M8 bolts fasten the wheel brackets and one handle hinge plate to the hollow uprights of a hand truck, and this part keeps a tightened bolt from crushing the section. The upright is a closed aluminium 6061-T6 profile, 20 mm across, with 2.5 mm walls on its outer and inner sides. A groove 6 mm wide and 0.6 mm deep runs down the outside of each of these walls, through the bolts' centres. The bracket lies on the outer wall, which has a 9 mm hole; the hole in the inner wall may be opened up to suit, and the part must go in through it. A nut 13 mm across flats, or a 14 mm screw head, sits on the inner side. Each joint has to carry 2 kN across the bolt by friction alone, at a coefficient of 0.2. The truck is used in rain, and 6,000 pieces are needed a year.

Friction needs 2 / 0.2 = 10 kN of clamping. A tube that only filled the cavity couldn't be put into a closed profile, so mine passes through the inner wall and stands on the inside of the outer wall. It is 20 − 2.5 = 17.5 mm long and ends flush with the inner face. The clamping force then runs through bracket, outer wall, sleeve and nut, and hardly loads the inner wall.

The bore is 9 mm for M8 and the outside 14 mm. After the 0.3 mm chamfers, each end face is about 77 mm², but at the outer wall only about 49 mm² of it is backed by the bracket or hinge plate; the rest lies over the groove. There 10 kN gives about 200 MPa, under the wall's yield strength of about 240 MPa. A thinner sleeve would be worse: at 12 mm only about 23 mm² would be backed, and about 430 MPa could press the wall into the groove, so that the joint lost its clamping. The nut needn't cover the sleeve, since it bears on the steel round the bore. The tightening torque is still to be tested.

Two neighbours have to suit the 14 mm. I ask the upright's designer for a 14.1 mm hole in the inner wall. In the right upright two power leads, 3.4 mm thick each, pass behind the upper bracket bolt's sleeve. They need 6.8 mm and have 8 mm there, but I ask the wiring's designer to lay them 1.5 mm further back, clear of the steel. The sleeve is turned from free-cutting steel bar, which suits a plain ring in this number, and zinc-plated against rain.

CAD program (CadQuery, mm):

```python
"""Bolt sleeve."""

import cadquery as cq

CLEAR = {3: 3.4, 4: 4.5, 5: 5.5, 6: 6.6, 8: 9}  # ISO 273 clearance holes
POST_W = 20
POST_SIDE_WALL = 2.5
BOLT_SLEEVE_D = 14  # the M8 bolts clamp the outer wall through a sleeve, wide enough to bear on it beside the groove


def ring(bore, d, length, lead):
    """A tube standing on z, with chamfered ends outside."""
    return (
        cq.Workplane("XY")
        .circle(d / 2)
        .extrude(length)
        .faces("<Z or >Z")
        .edges()
        .chamfer(lead)
        .cut(cq.Workplane("XY").circle(bore / 2).extrude(length))
    )


bore = CLEAR[8]
d = BOLT_SLEEVE_D
length = POST_W - POST_SIDE_WALL

result = ring(bore, d, length, 0.3)
```
